Please design the hollow shaft on which the robot's head turns, 60 degrees each way and slowly. Measure up from its lower end. A gear with a 35 mm recess takes the first 3 mm; a loose ring with a 35.2 mm bore fills the space up to the lower bearing. Two 35 × 47 × 7 ball bearings sit at 20 to 27 and 64.8 to 71.8 mm; the upper one's outer ring begins at 39.3 mm diameter. A plate that carries the head lies on top, at 154 mm. Gear and plate have 20 mm bores for six cables up to 4 mm thick, and each is held by four M3 screws, which must allow only one position. The worst load is 100 N down on the brow, a tilting moment of 17.5 N m. 80 a year.

Everything on this shaft is round and coaxial, so it is a turned part, 154 mm long with a 20 mm bore right through for the cables.

The lower 71.8 mm has one diameter, 34.97 mm. Gear, ring and both bearings slide on from below over the same cut, which keeps them in line. Above that it steps up to 39 mm. The step rests on the upper bearing's inner ring and stays clear of the outer one.

At the smaller diameter, 17.5 N m gives under 5 MPa, so 6061-T6 is ample and steel would only add weight.

Each end has four M3 threads, 9 mm deep. The lower ones lie on a 27.5 mm circle, in the middle of the wall, and the upper ones on 30 mm. Three are at 45, 135 and 225 degrees and the fourth at 330, so gear and plate go on one way only.

CAD program (build123d, mm):

```python
"""Neck sleeve."""

import math
from build123d import *

SLEEVE_THREAD = 9
PITCH = {3: 0.5, 4: 0.7, 5: 0.8, 6: 1, 8: 1.25, 10: 1.5}
SLIP_FIT = 0.03
ALU_T = 5
TOP_PLATE_Z = 1183
TOP_PLATE_TOP = TOP_PLATE_Z + ALU_T
GEAR_T = 8
NECK_BEARING = (35, 47, 7)
HOUSING_H = 60
PAN_GEAR_Z = 1171
NECK_PLATE_Z = 1330
TOP_BEARING_Z = TOP_PLATE_TOP + HOUSING_H - NECK_BEARING[2] - 0.2
PAN_GEAR_TOP, GEAR_RECESS = PAN_GEAR_Z + GEAR_T, 3
SLEEVE_Z, SLEEVE_BORE, SLEEVE_PCD, SLEEVE_TURNS = PAN_GEAR_TOP - GEAR_RECESS, 20, (27.5, 30), (45, 135, 225, 330)  # one screw is out of step, so gear and plate fit one way only
SLEEVE_STEPS = [(NECK_BEARING[0] - SLIP_FIT, TOP_BEARING_Z + NECK_BEARING[2] - SLEEVE_Z), (39, NECK_PLATE_Z - SLEEVE_Z)]


def tapped(at, d, depth):
    """A blind thread down from a place; the core hole goes three pitches deeper."""
    core, low = (d - PITCH[d]) / 2, -depth - 3 * PITCH[d]
    return at * spun([(0, 0), (0, low - 0.6 * core), (core, low), (core, -depth), (d / 2, -depth), (d / 2, 0)])


def spun(points):
    return Solid.revolve(Face(Wire.make_polygon([(r, 0, z) for r, z in points])), 360, Axis.Z)


def stepped(steps, edge=0.5, inside=False):
    """The line (r, z) of a turned piece from its steps (diameter, end), with every free edge chamfered."""
    points, low, way = [], 0, -1 if inside else 1
    for k, (d, high) in enumerate(steps):
        r = d / 2
        free = [not 0 <= i < len(steps) or way * (steps[i][0] - d) < 0 for i in (k - 1, k + 1)]
        points += [(r - way * edge, low), (r, low + edge)] if free[0] else [(r, low)]
        points += [(r, high - edge), (r - way * edge, high)] if free[1] else [(r, high)]
        low = high
    return points


def turned(steps, bores=None, edge=0.5):
    inner = stepped(bores if isinstance(bores, list) else [(bores, steps[-1][1])], edge, True) if bores else [(0, 0), (0, steps[-1][1])]
    return spun([*stepped(steps, edge), *inner[::-1]])


def circle_of(pcd, count, start=0):
    return [(pcd / 2 * math.cos(a), pcd / 2 * math.sin(a)) for a in (math.radians(start + 360 * k / count) for k in range(count))]


CUT = Mode.SUBTRACT


def end_at(steps, top):
    return Pos(0, 0, steps[-1][1]) if top else Rot(180, 0, 0)


SLEEVE_TAPS = [(end_at(SLEEVE_STEPS, top), [circle_of(pcd, 1, turn)[0] for turn in SLEEVE_TURNS]) for top, pcd in enumerate(SLEEVE_PCD)]

with BuildPart() as sleeve:
    add(turned(SLEEVE_STEPS, SLEEVE_BORE))
    add([tapped(end * Pos(x, y), 3, SLEEVE_THREAD) for end, places in SLEEVE_TAPS for x, y in places], mode=CUT)

result = sleeve.part
```
